A metal mains case for a dry equipment rack is open at the back, and this part closes it, 20,000 times a year. The case is 43.5 mm high and its end walls, 441.6 mm apart inside, reach 57 mm behind the front; from 33 mm back its top and bottom step in to 40.6 mm over their outsides, with M3 threads in both, 40 mm back, at 73 mm left and 107 mm right of the middle, seen from behind. Wiring inside reaches 53 mm back, an M4 earth stud must be welded to the inner face 205 mm right of the middle, again seen from behind, and 11 mm up, and nothing, coating and screw heads included, may make the case higher than 43.65 mm.

A plain channel does the job: a back with two flanges, folded from 1.2 mm galvanised DX51D in a progressive die. The steel takes the welded stud, and a powder coat follows.

The channel is 43.5 mm high outside, level with the case, and 41.1 mm inside. That leaves 0.25 mm over each stepped wall, of which two coats of paint take 0.14 mm. Its flanges are 24 mm deep and end at the step, 33 mm behind the front. At 440.8 mm long it has 0.4 mm of gap to each end wall. The back's inner face lies 55.8 mm behind the front, clear of the wiring.

Screw heads have to be flush. A 90 degree countersink of 6.3 mm down to a 4.6 mm hole is 0.85 mm deep, so 0.35 mm of straight wall remains under it. This needs screws with undercut heads. The flanges' free corners are rounded to 1 mm.

The model, in OpenSCAD:

```openscad
// Cover.

$fn = 96;

LENGTH = 444;
HEIGHT = 43.5;  // 43.64 high with its paint, for the 43.65 of 1U
DEPTH = 57;
SHEET = 1.2;
SHEET_R = 1;
CORNER_GAP = 0.4;
FLANGE_L = LENGTH - 2 * (SHEET + CORNER_GAP);
SEAM_Y = -33;
COVER_SCREWS = [[-73, -40], [107, -40]];
SINK_D = 6.3;  // to ISO 15065, for a flush head
SINK_HOLE = 4.6;
eps = 0.1;

// Section from the back to the front, with its two back corners rounded.
module channel(back, front, height, r) {
    hull() {
        for (s = [1, -1])
            translate([back + r, s * (height / 2 - r)])
                circle(r);
        translate([back + r, -height / 2])
            square([front - back - r, height]);
    }
}

module bent_sheet() {
    rotate([90, 0, 90])
        linear_extrude(FLANGE_L + 2 * eps, center = true)
            difference() {
                channel(-DEPTH, SEAM_Y + eps, HEIGHT, SHEET_R + SHEET);
                channel(SHEET - DEPTH, SEAM_Y + 2 * eps, HEIGHT - 2 * SHEET, SHEET_R);
            }
}

// The corners of a stamped outline: straight edges as long as the sheet is thick.
module outline() {
    linear_extrude(HEIGHT + 2 * eps, center = true)
        hull() {
            for (s = [1, -1])
                translate([s * (FLANGE_L / 2 - SHEET_R), SEAM_Y - SHEET_R])
                    circle(SHEET_R);
            translate([-FLANGE_L / 2, -DEPTH - eps])
                square([FLANGE_L, SHEET]);
        }
}

// Countersunk hole, down from z = 0.
module csk_hole() {
    rotate_extrude()
        polygon([
            [0, -SHEET - eps],
            [SINK_HOLE / 2, -SHEET - eps],
            [SINK_HOLE / 2, -(SINK_D - SINK_HOLE) / 2],
            [SINK_D / 2 + eps, eps],
            [0, eps]
        ]);
}

module cover() {
    difference() {
        intersection() {
            bent_sheet();
            outline();
        }
        for (side = [0, 1])
            mirror([0, 0, side])
                for (p = COVER_SCREWS)
                    translate([p[0], p[1], HEIGHT / 2])
                        csk_hole();
    }
}

cover();
```
